- Floor of a transport drone's centre body; ties six arm clamps together and holds the canopy.
- Datum: craft's centre, plate's top face; x aft.
- Arm clamps at 30°, 90°, 150°, 210°, 270° and 330°: M4 bolts 81 and 113 out along each arm's axis, 24.5 either side of it. Clamps are 58 wide.
- M3 spacers at (-142, ±32), (±52, ±92), (160, ±32), and three at radius 52 (0°, 120°, 240°).
- Two battery-lead bushings for 15 mm holes at (0, ±10); 2.5 mm lamp cable through an 8 mm hole at (180, 0).
- Canopy skirt, 1.7 thick, leaning in 3 to 5°. At 25 above the datum its outer face is at x -206 and 208, and at y ±131. M3 screws from outside: on the centre line 10.4 up, and at x -45 and 72 on both sides 32.3 up.
- Each arm pulls with up to 1.85 kN in the plate's plane.
- Outdoors, some rain gets in. 300 a year.

The plate has to carry tension between the arms and also reach up to the canopy's screws. I laser cut it from 2 mm 5052-H32 and bend six 16 mm tabs from the same sheet. A carbon laminate would be lighter, but would need six separate brackets.

Across one clamp, less two 4.5 mm bolt holes, 1.85 kN gives 19 MPa (49 x 2 mm), so 2 mm is ample. The tabs bend to 93 to 95°, to lie flat against the leaning skirt, with an inner radius of 2 mm. Each has a 4.2 mm hole for an M3 clinch nut, because nobody can hold a nut behind the closed canopy.

Eight slots, 44 x 4 mm, in two groups fore and aft let water out and air in. The outline's corners have an 8 mm radius.

The part in build123d (millimetres):

```python
"""Lower plate. z = 0 is its underside, 2 mm below the brief's datum; the skirt's heights count from the arms' axes, 27 mm above the underside."""

import math
from functools import cache
from build123d import *

ARM_ANGLES = [30 + 60 * k for k in range(6)]
CLEAR = {3: 3.4, 4: 4.5}  # clearance holes
CLINCH_HOLE = 4.2  # for a self-clinching nut M3
PLATE_T, PLATE_GAP = 2, 50
ROOT_R = 73
ROOT_BOLTS = [(x, y) for x in (8, 40) for y in (-24.5, 24.5)]
BELLY = [(-201, 0), (-201, 40), (-104, 126), (113, 126), (203, 51), (203, 0)]  # half of the lower plate
STANDOFFS = [(x, s * y) for x, y in ((-142, 32), (-52, 92), (52, 92), (160, 32)) for s in (1, -1)]
TAB_W, TAB_END = 16, 5
TABS = [(-206, 0, 180, 8), (208, 0, 0, 8), *((x, s * 131, s * 90, 30) for s in (1, -1) for x in (-45, 72))]
LEAD_Y = 10
BUSHING_HOLE = 15
BOARD_HOLES = [(52 * math.cos(math.radians(a)), 52 * math.sin(math.radians(a))) for a in (0, 120, 240)]
LAMP_X, LAMP_HOLE = 180, 8
CANOPY_WALL = 1.7
SKIRT_LEAN = 0.0004  # the skirt narrows by this share for each mm of height: 3 to 5 degrees of draft
LOW, HIGH = (Align.CENTER, Align.CENTER, Align.MIN), (Align.CENTER, Align.CENTER, Align.MAX)
Z = Vector(0, 0, 1)


def polar(r, angle, z=0):
    return Vector(r * math.cos(math.radians(angle)), r * math.sin(math.radians(angle)), z)


def aim(at, z, x=None):
    """A place at a point, with its z (and x) along the given ways."""
    return Location(Plane(at, x_dir=x, z_dir=z))


def drill(d, depth, *places, point=False):
    """Holes from each place down its -z; point: they end in the drill's cone."""
    with Locations(*places):
        Cylinder(d / 2, depth, align=HIGH, mode=Mode.SUBTRACT)
        if point:
            with Locations(Pos(0, 0, -depth) * Rot(180, 0, 0)):
                Cone(d / 2, 0, d / 2 / math.tan(math.radians(59)), align=LOW, mode=Mode.SUBTRACT)


def outline(points, plane=Plane.XY, radius=0):
    with BuildSketch(plane) as sketch:
        Polygon(*points, align=None)
        if radius:
            fillet(sketch.vertices(), radius)
    return sketch.sketch


def both_halves(half):
    return [*half[1:-1], *((x, -y) for x, y in half[-2:0:-1])]


def flange(at, out, up, width, t, length, angle=90):
    """A bend of inner radius t and its flange, from a sheet's edge. at: on the face that becomes the outside."""
    a = math.radians(angle)
    on = lambda r, turned, run=0: (r * math.sin(turned) + run * math.cos(turned), 2 * t - r * math.cos(turned) + run * math.sin(turned))
    with BuildSketch(Plane(at, x_dir=out, z_dir=out.cross(up))) as side:
        with BuildLine():
            ThreePointArc(on(2 * t, 0), on(2 * t, a / 2), on(2 * t, a))
            Polyline(on(2 * t, a), on(2 * t, a, length), on(t, a, length), on(t, a))
            ThreePointArc(on(t, a), on(t, a / 2), on(t, 0))
            Line(on(t, 0), on(2 * t, 0))
        make_face()
    extrude(side.sketch, width / 2, both=True)


def on_skirt(x, y, facing, z=0):
    """The place on the canopy's outer skin over a point of its plan, with z out of the wall and y up it."""
    out = polar(1, facing)
    lean = out.dot(Vector(x, y)) * SKIRT_LEAN
    return aim(Vector(x, y, z) - out * lean * z, out + Z * lean, Z.cross(out))


def tab_layout(x, y, facing, rise):
    """A canopy tab of the lower plate: where its bend starts, its angle, and its screw's place on the skirt."""
    out = polar(1, facing)
    lean = math.atan(out.dot(Vector(x, y)) * SKIRT_LEAN)
    centre_z = -PLATE_GAP / 2 + PLATE_T
    wall = on_skirt(x, y, facing, centre_z).position - out * ((CANOPY_WALL + 2 * PLATE_T) / math.cos(lean))
    screw_z = centre_z + (2 * PLATE_T + CANOPY_WALL) * math.sin(lean) + rise * math.cos(lean)
    return Vector(wall.X, wall.Y, 0), 90 + math.degrees(lean), on_skirt(x, y, facing, screw_z)


def root_bolt_points():
    return [tuple((Rot(0, 0, a) * Pos(ROOT_R + x, y)).position)[:2] for a in ARM_ANGLES for x, y in ROOT_BOLTS]


def lower_plate_holes():
    """Holes of the lower plate by diameter."""
    return {CLEAR[4]: root_bolt_points(), CLEAR[3]: STANDOFFS + BOARD_HOLES, LAMP_HOLE: [(LAMP_X, 0)], BUSHING_HOLE: [(0, LEAD_Y), (0, -LEAD_Y)]}


def lower_plate_flat():
    """The plate between its tabs' bends."""
    with BuildSketch() as flat:
        add(outline(both_halves(BELLY), radius=8))
        for tab in TABS:
            with Locations(Pos(tab_layout(*tab)[0]) * Rot(0, 0, tab[2])):
                Rectangle(6, TAB_W, align=(Align.MAX, Align.CENTER))
        with Locations((-160, 0), (135, 0)), GridLocations(10, 0, 4, 1):  # drains and vents
            SlotOverall(44, 4, rotation=90, mode=Mode.SUBTRACT)
    return flat.sketch


@cache
def make_lower_plate():
    with BuildPart() as plate:
        extrude(lower_plate_flat(), PLATE_T, dir=Z)
        for d, points in lower_plate_holes().items():
            drill(d, PLATE_T, *((x, y, PLATE_T) for x, y in points))
        for tab in TABS:
            start, angle, screw = tab_layout(*tab)
            flange(start, polar(1, tab[2]), Z, TAB_W, PLATE_T, tab[3] + TAB_END, angle)
            drill(CLINCH_HOLE, 6, Pos(0, 0, PLATE_GAP / 2 + PLATE_T) * screw)
    return plate.part


result = make_lower_plate()
```
